A 4.4 kg battery pack, 156 wide, 164 long and 80 mm high, rides on the steel base plate of an indoor delivery robot and must slide in and out rearward while the robot stands. Design what holds it down, sideways and against moving forward; a separate strap closes the rear. Taking the robot's centre and the floor as datum, with y rearward, the plate's top is at z = 108, the pack rests at z = 109 with its middle at y = 121, M5 threads wait at x = ±94, y = 98 and 138, a deck lies above at z = 211, and a circuit board ends at y = 30. Sills can throw the pack with 3 g, or 130 N, upward or forward; foam may take up its tolerance, and 1,500 are built a year.

Since the pack leaves rearward, the holder can be a bridge with an open back. One blank of 2 mm galvanised sheet does it with five bends, and needs no plating.

The bridge is 60 mm long. Its side walls stand 1 mm off the pack. Its roof is 3.4 mm above it, which squeezes a 5 mm foam strip by a third, so the pack is pressed down but still slides.

From the roof a strip 80 mm wide runs forward and turns down 30 mm as the front stop. It leaves 4 mm for 6 mm foam pads, which absorb differences in pack length. With 130 N on pads about 19 mm below the roof, the bend sees 130 × 19 = 2,470 N mm over 80 × 2²/6 = 53 mm³, or 46 MPa, well within this steel.

The feet turn outward to the four threads, where a driver reaches them from above. Their 6 mm holes leave the M5 screws some float.

The part in FreeCAD (millimetres):

```python
"""Battery bay. A bridge on the base plate with a padded stop at its front; the pack slides in under it from the rear, with the robot standing."""

import math
import FreeCAD as App
import Part
from FreeCAD import Vector

PLATE_Z = 100
PLATE_T = 8
PLATE_TOP = PLATE_Z + PLATE_T
BATTERY, BATTERY_Y = (156, 164, 80), 121  # 7 x 6 cells of size 21700 and 5 Ah
BAY_T, BAY_Y, BAY_L, BAY_FOOT_X, BAY_HOLES, BAY_STOP = 2, 118, 60, 103, (188, 40), (80, 30)
BATTERY_PAD_FITTED = 3.4
SLIDE_TAPE = (50, 150, 1)
END_PAD_FITTED = 4
SIDES = (1, -1)  # left, right


def grid(pitch, x=0, y=0):
    """The four corners of a hole pattern."""
    return [(x + i * pitch[0] / 2, y + j * pitch[1] / 2) for i in SIDES for j in SIDES]


def outline(points):
    """A closed outline of corners, each a point and its radius; the first corner is sharp."""
    edges = []
    start = points[0][0]
    for (a, _), (p, r), (b, _) in zip(points, points[1:] + points[:1], points[2:] + points[:2]):
        if r:
            u, v = (a - p).normalize(), (b - p).normalize()
            half = u.getAngle(v) / 2
            first, last = p + u * (r / math.tan(half)), p + v * (r / math.tan(half))
            middle = p + (u + v).normalize() * (r / math.sin(half) - r)
            edges.append(Part.LineSegment(start, first).toShape())
            edges.append(Part.Arc(first, middle, last).toShape())
            start = last
        else:
            edges.append(Part.LineSegment(start, p).toShape())
            start = p
    return Part.Face(Part.Wire(edges))


def folded(points, t, normal, width):
    """Sheet t thick to the left of a line of corners, bent with an inner radius of t; width lies evenly about the plane of the corners."""
    ways = [(b - a).normalize() for a, b in zip(points, points[1:])]
    near, far = [], []
    for p, u, v in zip(points, ways[:1] + ways, ways + ways[-1:]):
        turn, q = u.cross(v).dot(normal), p + normal.cross(u + v) * (t / (1 + u.dot(v)))
        radii = (0, 0) if abs(turn) < 1e-6 else (2 * t, t) if turn > 0 else (t, 2 * t)
        near.append((p, radii[0]))
        far.append((q, radii[1]))
    profile = outline(near + far[::-1])
    return profile.translated(normal * (-width / 2)).extrude(normal * width)


def bores(points, d, z, depth):
    """Upright holes at (x, y) points, from height z."""
    return [Part.makeCylinder(d / 2, depth, Vector(p[0], p[1], z)) for p in points]


def mirrored(points):
    """A line of corners from its left half."""
    return [*points, *[Vector(-p.x, p.y, p.z) for p in points[::-1] if p.x]]


BAY_SCREWS = grid(BAY_HOLES, 0, BAY_Y)
BATTERY_Z = PLATE_TOP + SLIDE_TAPE[2]
BAY_ROOF = BATTERY_Z + BATTERY[2] + BATTERY_PAD_FITTED
BAY_FRONT = BATTERY_Y - (BATTERY[1] / 2 + END_PAD_FITTED)

x = BATTERY[0] / 2 + 1
bridge = folded(
    mirrored([Vector(-BAY_FOOT_X, BAY_Y, PLATE_TOP), Vector(-x, BAY_Y, PLATE_TOP), Vector(-x, BAY_Y, BAY_ROOF)]),
    BAY_T, Vector(0, -1, 0), BAY_L)
stop = folded(
    [Vector(0, BAY_FRONT, BAY_ROOF - BAY_STOP[1]), Vector(0, BAY_FRONT, BAY_ROOF), Vector(0, BAY_Y, BAY_ROOF)],
    BAY_T, Vector(1, 0, 0), BAY_STOP[0])
bay = bridge.fuse(stop).removeSplitter()
bay = bay.cut(bores(BAY_SCREWS, 6, PLATE_TOP, BAY_T))

result = bay
Part.show(result)
```
